The lid covers a pool cleaner's filter, shuts off the pump's suction room and holds the filter down. The pump can draw that room 5 kPa below the pool. Take x from the middle, y rearward from the front axle, z from the floor. The side panels' seam climbs from z 187 in front to 243 at the rear, with the body up to 306 wide. Two 4 mm hinge pins lie at y 342, z 238, about x ±68; the rear cover has six lugs on each, 3.3 thick at a pitch of 7.2. It opens 100 degrees, onto the rear cover, whose flat face leans 30 degrees forward and passes 9 mm below and ahead of the pins' axis. The chassis rim is at z 222, along x ±131 from y 18 back and across at y 261, and is open in front; the filter's top at z 216.2 and its handle at 248, y 137. Two foam floats have 7.4 mm holes at (±62, 135) and (±62, 207), their undersides at z 240. A latch frame screws on at (±24, 12), z 240, below a button 58 wide, whose 3.9 mm trunnions lie in the frame's open forks at y 14, z 242.5, reach x ±14 and must be kept in from above. In front, the cable rises at (-50, -56) beside a carrying grip at x -30 to 94, y -68 to -30; the lid must let cable and hand through. Full sun; 40,000 a year.

Sun and looks point to ASA, moulded crown up with a 2.8 mm wall and parted along its seam. Its working features hang inside as ribs and posts, drawn the same way; only the hinge bores need pins.

A 1.2 mm skirt lands on the chassis rim at the sides and rear and nearly meets the filter's top in front. It closes the suction room but for a 2.6 mm wide air slot. 5 kPa over 262 x 231 mm pulls the lid down with 300 N, more than a clogged filter pushes up. Nine posts, over the filter's edge and handle, hold it down with 0.2 mm of play.

Four 8 mm pegs grip the floats, and two bosses take the latch's screws. Two keepers at x ±12.5 end 0.25 mm above the button's trunnions and hold them in their forks. A notch in the front edge, back to about y -45, passes 10 mm behind the cable's middle and leaves the front of the grip open to the fingers. Each hinge has five lugs 3.3 thick that fit between the cover's six, bored 4.2 to turn freely on the pins. A round heel on each lug meets the rear cover at 100 degrees and holds the lid open.

The model, in FreeCAD:

```python
"""Lid."""

import FreeCAD as App
import Part
from FreeCAD import Vector
from math import acos, cos, degrees, hypot, radians, sin, tan

WALL = 2.8
DRAFT = 1
SLIGHT = 0.6
PILOT = 0.8
SMALL_SCREW = 3.5
LID_SEAM = [(-110, 186.6), (-20, 187.6), (66, 195), (83, 215), (200, 232), (400, 247.2)]
LID_ROWS = [(-82, 176, 22, 175, 88, 176, 96, 166, 100, 153), (-70, 188, 24, 187, 99, 192, 108, 180, 113, 162),
            (-55, 200, 26, 199, 109, 208, 123, 191, 130, 168), (-40, 210.5, 30, 209.5, 114, 219, 133, 198, 140, 174),
            (-25, 228, 37, 220, 117, 226, 138, 202, 145, 176), (-8, 247, 46, 233, 119, 232, 141, 206, 149, 178),
            (20, 264, 59, 244, 121, 242, 144, 212, 151, 180), (70, 275, 74, 254, 122, 252, 145, 223, 153, 188),
            (150, 279, 85, 261, 120, 259, 144, 239, 153, 211), (230, 276, 92, 261, 114, 260, 138, 246, 148, 222),
            (285, 271, 94, 260, 111, 259, 131, 248, 141, 226), (315, 262, 93, 257, 108, 256, 128, 249, 136, 228),
            (332, 251, 90, 249, 106, 248, 125, 245, 132, 225), (343, 237, 87, 235, 103, 234, 120, 231, 126, 214)]
LID_GATE = (-152.6, 58, 10)  # x, y and width of the flat where the gate is cut off
LID_NOTCH = [(-101, -90), (-98, -49, 12), (0, -43, 400), (98, -49, 12), (101, -90)]
BUTTON = [(-33, -6.5, 3), (-13, -31, 12), (13, -31, 12), (33, -6.5, 3)]
PIVOT = (14, 242.5)
HOLDER_SCREW = (24, 12)
TOWER_Z = 240
HINGE, HINGE_X, HINGE_PIN, LID_OPEN = (342, 238), 68, (4, 40), 100
LUG_T, LUG_PITCH, LUGS = 3.3, 3.6, 11
SKIRT_Y, RIB_T = (30, 260.8), 1.2  # the lid shuts the filter well with a skirt
CHASSIS_X = 132
CHASSIS_TOP = 222
SIDE_DRAFT = 0.55
FLOAT_PEGS, PEG_D = [(160, 155), (232, 155)], 8
LID_FLOAT = (62, 135, 240)  # foot of the first peg for two floats in the lid, which lift the centre of buoyancy above that of mass
FILTER_WALL = 2.2
FILTER_TOP = 214
FILTER_PLAY = 0.2
FILTER_STOPS = [(119.5, 120), (119.5, 185), (119.5, 250), (40, 250)]  # posts in the lid hold the top down against the pump
HOOD_X = 129.2
HANDLE_Y = (70, 204)
HANDLE_TOP = 245
PUMP_FACE = (234, 124)
PUMP_ANGLE = 30
REAR_S = 141.5


def polar(centre, r, angle):
    return centre[0] + r * cos(radians(angle)), centre[1] + r * sin(radians(angle))


def height(line, u):
    """v on the open outline at u."""
    a, b = next((a, b) for a, b in zip(line, line[1:]) if a[0] <= u <= b[0])
    return a[1] + (b[1] - a[1]) * (u - a[0]) / (b[0] - a[0])


def lean(rise, angle=DRAFT):
    return rise * tan(radians(angle))


SIDES = (1, -1)
X, Y, Z = Vector(1, 0, 0), Vector(0, 1, 0), Vector(0, 0, 1)
PUMP_WAY = Vector(0, cos(radians(PUMP_ANGLE)), sin(radians(PUMP_ANGLE)))


def side(x):
    """Profiles placed here have y and z as their axes and are extruded along x."""
    return App.Placement(Vector(x, 0, 0), App.Rotation(Vector(1, 1, 1), 120))


def plan(z):
    return App.Placement(Vector(0, 0, z), App.Rotation())


def outline(corners):
    """The closed wire through the corners, rounded where they have a radius."""
    marks = []
    for a, b, c in zip([corners[-1], *corners], corners, [*corners[1:], corners[0]]):
        p = Vector(*b[:2])
        if len(b) < 3:
            marks.append([p])
            continue
        back, on = (Vector(*a[:2]) - p).normalize(), (Vector(*c[:2]) - p).normalize()
        half = acos(back.dot(on)) / 2
        reach = b[2] / tan(half)
        marks.append([p + back * reach, p + (back + on).normalize() * (b[2] / sin(half) - b[2]), p + on * reach])
    edges = []
    for m, following in zip(marks, [*marks[1:], marks[0]]):
        if len(m) > 1:
            edges.append(Part.Arc(*m).toShape())
        if (m[-1] - following[0]).Length > 1e-6:
            edges.append(Part.LineSegment(m[-1], following[0]).toShape())
    return Part.Wire(edges)


def slab(place, corners, depth):
    solid = Part.Face(outline(corners)).extrude(Vector(0, 0, depth))
    solid.Placement = place
    return solid


def across(corners, half):
    """A side outline extruded to both sides."""
    return slab(side(-half), corners, 2 * half)


def box_between(x, y, z):
    x = sorted(x)
    return Part.makeBox(x[1] - x[0], y[1] - y[0], z[1] - z[0], Vector(x[0], y[0], z[0]))


def oblong(x, y, z):
    return Part.makePolygon([Vector(x[0], y[0], z), Vector(x[1], y[0], z), Vector(x[1], y[1], z),
                             Vector(x[0], y[1], z), Vector(x[0], y[0], z)])


def block(x, y, z, rise, draft):
    """A block that narrows by the draft as it rises from z."""
    by = lean(rise, draft)
    top = oblong((x[0] + by, x[1] - by), (y[0] + by, y[1] - by), z + rise)
    return Part.makeLoft([oblong(x, y, z), top], True, True)


def post(at, way, length, d, draft=0):
    """A round boss or hole that narrows by the draft as it leaves its root."""
    if draft:
        return Part.makeCone(d / 2, d / 2 - lean(length, draft), length, Vector(*at), way)
    return Part.makeCylinder(d / 2, length, Vector(*at), way)


def tube(at, length, d):
    """A hollow post, from its edge to its root."""
    return post(at, Z, length, d, -SLIGHT).cut(post(at, Z, length, d - 2 * RIB_T, SLIGHT))


def pilot(at, depth, screw):
    """A cored hole with a lead-in for a thread-forming screw."""
    r = PILOT * screw / 2 + lean(screw, SLIGHT)
    return turned([(0, -0.5), (r + 0.4, -0.5), (r + 0.4, 0), (r, 0.5), (r - lean(depth, SLIGHT), depth), (0, depth)]).translated(Vector(*at))


def turned(profile):
    """A profile (r, z) revolved about z."""
    points = [Vector(r, 0, z) for r, z in profile]
    return Part.Face(Part.makePolygon([*points, points[0]])).revolve(Vector(0, 0, 0), Z, 360)


def even(rows, count):
    """Rows at even steps on curves that pass through the given ones and never overshoot them."""
    steps = [hypot(b[0] - a[0], max(abs(v - u) for u, v in zip(a[1:], b[1:]))) for a, b in zip(rows, rows[1:])]
    rates = [[(v - u) / h for u, v in zip(a, b)] for a, b, h in zip(rows, rows[1:], steps)]
    slopes = [rates[0], *([2 * p * q / (p + q) if p * q > 0 else 0 for p, q in zip(a, b)] for a, b in zip(rates, rates[1:])), rates[-1]]
    out = []
    for i in range(count):
        s, k = i * sum(steps) / (count - 1), 0
        while k < len(steps) - 1 and s > steps[k]:
            s, k = s - steps[k], k + 1
        t, h = s / steps[k], steps[k]
        out.append([(1 + 2 * t) * (1 - t) ** 2 * a + t * (1 - t) ** 2 * h * p + t * t * (3 - 2 * t) * b + t * t * (t - 1) * h * q
                    for a, b, p, q in zip(rows[k], rows[k + 1], slopes[k], slopes[k + 1])])
    return out


def skin(grid, axis, depth, creases, floor):
    """A solid lofted along the axis through rows of points, its surface sunk by depth; each row is shut at the height of the floor."""
    middle, wires = grid[len(grid) // 2], []
    runs = [sum(((b - a).Length for a, b in zip(middle[:j], middle[1:j + 1])), 0.0) for j in range(len(middle))]
    ends = [0, *creases, len(middle) - 1]
    for i, row in enumerate(grid):
        points = []
        for j, p in enumerate(row):
            legs = [(b - a).normalize() for a, b in zip(row[max(j - 1, 0):j + 1], row[max(j - 1, 0) + 1:j + 2])]
            normal = (legs[0] + legs[-1]).cross(grid[min(i + 1, len(grid) - 1)][j] - grid[max(i - 1, 0)][j]).normalize()
            flat = normal - axis * normal.dot(axis)
            mitre = 2 / (legs[0] + legs[-1]).Length if j in creases else 1
            points.append(p + flat * (depth * mitre / flat.dot(flat)))
        edges = []
        for a, b in zip(ends, ends[1:]):
            curve = Part.BSplineCurve()
            curve.interpolate(Points=points[a:b + 1], Parameters=runs[a:b + 1])
            edges.append(curve.toShape())
        first, last = points[0], points[-1]
        corners = [last, Vector(last.x, last.y, floor), Vector(first.x, first.y, floor), first]
        edges += [Part.LineSegment(a, b).toShape() for a, b in zip(corners, corners[1:])]
        wires.append(Part.Wire(edges))
    return Part.makeLoft(wires, True, False, False, 8)


def lid_skin(depth):
    grid = []
    for y, crown, xs, zs, xc, zc, xm, zm, xh, zh in even(LID_ROWS, 34):
        half = [(0.5 * xs, zs + 0.8 * (crown - zs)), (0.85 * xs, zs + 0.32 * (crown - zs)), (xs, zs),
                ((xs + xc) / 2, (zs + zc) / 2 - (xc - xs) / 40), (xc, zc), (xm, zm), (xh, zh)]
        grid.append([Vector(x, y, z) for x, z in [*half[::-1], (0, crown), *((-x, z) for x, z in half)]])
    return skin(grid, Y, depth, (2, 4, 10, 12), 140)


def under_seam():
    return across([*LID_SEAM, (LID_SEAM[-1][0], -20), (LID_SEAM[0][0], -20)], 220)


def heel():
    """Centre of the round heel on the lid's lug, which meets the rear cover when the lid is open."""
    stand = (HINGE[0] - PUMP_FACE[0]) * PUMP_WAY.y + (HINGE[1] - PUMP_FACE[1]) * PUMP_WAY.z - REAR_S
    return polar(HINGE, 12, 180 + PUMP_ANGLE + degrees(acos((stand - 2) / 12)) + LID_OPEN)


def lugs(first):
    """Where every other lug of the two hinges begins along x: the rear cover has the first, the lid the second."""
    return [s * HINGE_X + (k - LUGS // 2) * LUG_PITCH - LUG_T / 2 for s in SIDES for k in range(first, LUGS, 2)]


def frame(z, x, y, rise):
    """A thin wall round this oblong, from its edge at z to its root."""
    t = RIB_T / 2
    outer = block((x[0] - t, x[1] + t), (y[0] - t, y[1] + t), z, rise, -SIDE_DRAFT)
    return outer.cut(block((x[0] + t, x[1] - t), (y[0] + t, y[1] - t), z, rise, SIDE_DRAFT))


def rib(z, x, y, rise):
    """A rib along y, from its edge at z to its root."""
    return block((x - RIB_T / 2, x + RIB_T / 2), y, z, rise, -SIDE_DRAFT)


HANDLE_Z = FILTER_TOP + FILTER_WALL

x, y, width = LID_GATE
seam = height(LID_SEAM, y)
lid = lid_skin(0).fuse(box_between((x, x + 3), (y - width / 2, y + width / 2), (seam - 1, seam + 2.4)))
lid = lid.cut(lid_skin(WALL))
lid = lid.cut(under_seam())
lid = lid.cut(slab(plan(170), LID_NOTCH, 70))
lid = lid.cut(slab(plan(200), BUTTON, 70))

# the skirt that lands on the chassis and, with the posts, holds the filter down; ribs, latch bosses, keepers and float pegs
low, middle = HANDLE_Z + FILTER_PLAY, CHASSIS_X - 1.1
outside = [box_between((s * HOOD_X, s * 140), (0, 300), (low, CHASSIS_TOP)) for s in SIDES]
vent = block((-1.3, 1.3), (SKIRT_Y[0] - 3, SKIRT_Y[0] + 3), low, 62, SIDE_DRAFT)  # lets the air out as the cleaner is lowered nose up
skirt = frame(low, (-middle, middle), SKIRT_Y, 62)
for tool in [box_between((-140, 140), (SKIRT_Y[0] + 2, 300), (low, CHASSIS_TOP)), vent, *outside]:
    skirt = skirt.cut(tool)
inside = [skirt]
inside += [rib(HINGE[1] + 5, x + LUG_T / 2, (SKIRT_Y[1], HINGE[0] - 16), 32) for x in lugs(1)]
for s in SIDES:
    inside.append(post((s * HOLDER_SCREW[0], HOLDER_SCREW[1], TOWER_Z), Z, 30, 7, -DRAFT))
    inside.append(block((s * 12.5 - 0.8, s * 12.5 + 0.8), (PIVOT[0] - 4, PIVOT[0] + 4), PIVOT[1] + 2.2, 25, -DRAFT))
    for y, _ in FLOAT_PEGS:
        inside.append(tube((s * LID_FLOAT[0], LID_FLOAT[1] + y - FLOAT_PEGS[0][0], LID_FLOAT[2]), 35, PEG_D))
stops = [(0, sum(HANDLE_Y) / 2, HANDLE_TOP + 3 + FILTER_PLAY), *((s * x, y, low) for s in SIDES for x, y in FILTER_STOPS)]
inside += [tube(at, 56, PEG_D + 1) for at in stops]
core = lid_skin(WALL / 2)
lid = lid.fuse([piece.common(core) for piece in inside]).removeSplitter()
for s in SIDES:
    lid = lid.cut(pilot((s * HOLDER_SCREW[0], HOLDER_SCREW[1], TOWER_Z), 12, SMALL_SCREW))

# hinge lugs with their stop heels
y, z = HINGE
neck = [(y - 17, z + 4), (y - 11, z + 4, 1), (y - 5, z - 6, 4), (heel()[0], heel()[1] - 1.9), (heel()[0], heel()[1] + 1.9), (y - 17, z + 15.5)]
hinges = []
for x in lugs(1):
    hinges += [slab(side(x), neck, LUG_T), post((x, *heel()), X, LUG_T, 4)]
lid = lid.fuse(hinges).removeSplitter()
for x in lugs(1):
    lid = lid.cut(post((x, y, z), X, LUG_T, HINGE_PIN[0] + 0.2))

result = lid
Part.show(result)
```
